- Closes a 40 mm hand hole in the side of a crane's arm, through which a fitter guides the signal cable.
- Datum: the hole's centre, on the flat outer wall of a steel tube.
- Two M5 threads in that wall, 36 mm to the left and right of the centre.
- The flat wall ends 29 mm below the centre, where the tube's rounded corner begins.
- Keeps dust and fingers out and carries no load.
- Opened a few times in the crane's life, with a hand tool.
- Indoors, painted like the arm; 150 a year.

A flat plate is enough, because the wall is flat and nothing pushes on it. It is laser-cut from 3 mm S235, deburred and painted all over.

The height is 56 mm. That overlaps the hole by 8 mm above and below, and the lower edge stays on the flat, 1 mm short of the tube's corner. A taller plate centred on the hole would stand off over the curve and collect dirt behind its edge.

The length is 95 mm, which leaves 11.5 mm from each screw's centre to the plate's end. The two 5.5 mm holes sit 72 mm apart over the M5 threads. The corners are rounded to 4 mm, since the plate stands proud of the arm where hands pass.

The part in build123d (millimetres):

```python
"""Hatch."""

from build123d import *

CLEAR = {3: 3.4, 4: 4.5, 5: 5.5, 6: 6.6, 8: 9, 10: 11, 12: 13, 16: 17.5}  # metric screw size: its clearance hole
HATCH = (95, 56, 3)
HATCH_SCREWS = 72
size = HATCH
holes = [(s * HATCH_SCREWS / 2, 0, CLEAR[5]) for s in (-1, 1)]
corner = 4

with BuildPart() as sheet:
    with BuildSketch():
        RectangleRounded(*size[:2], corner) if corner else Rectangle(*size[:2])
        for x, y, d in holes:
            with Locations((x, y)):
                Circle(d / 2, mode=Mode.SUBTRACT)
    extrude(amount=size[2])

result = sheet.part
```
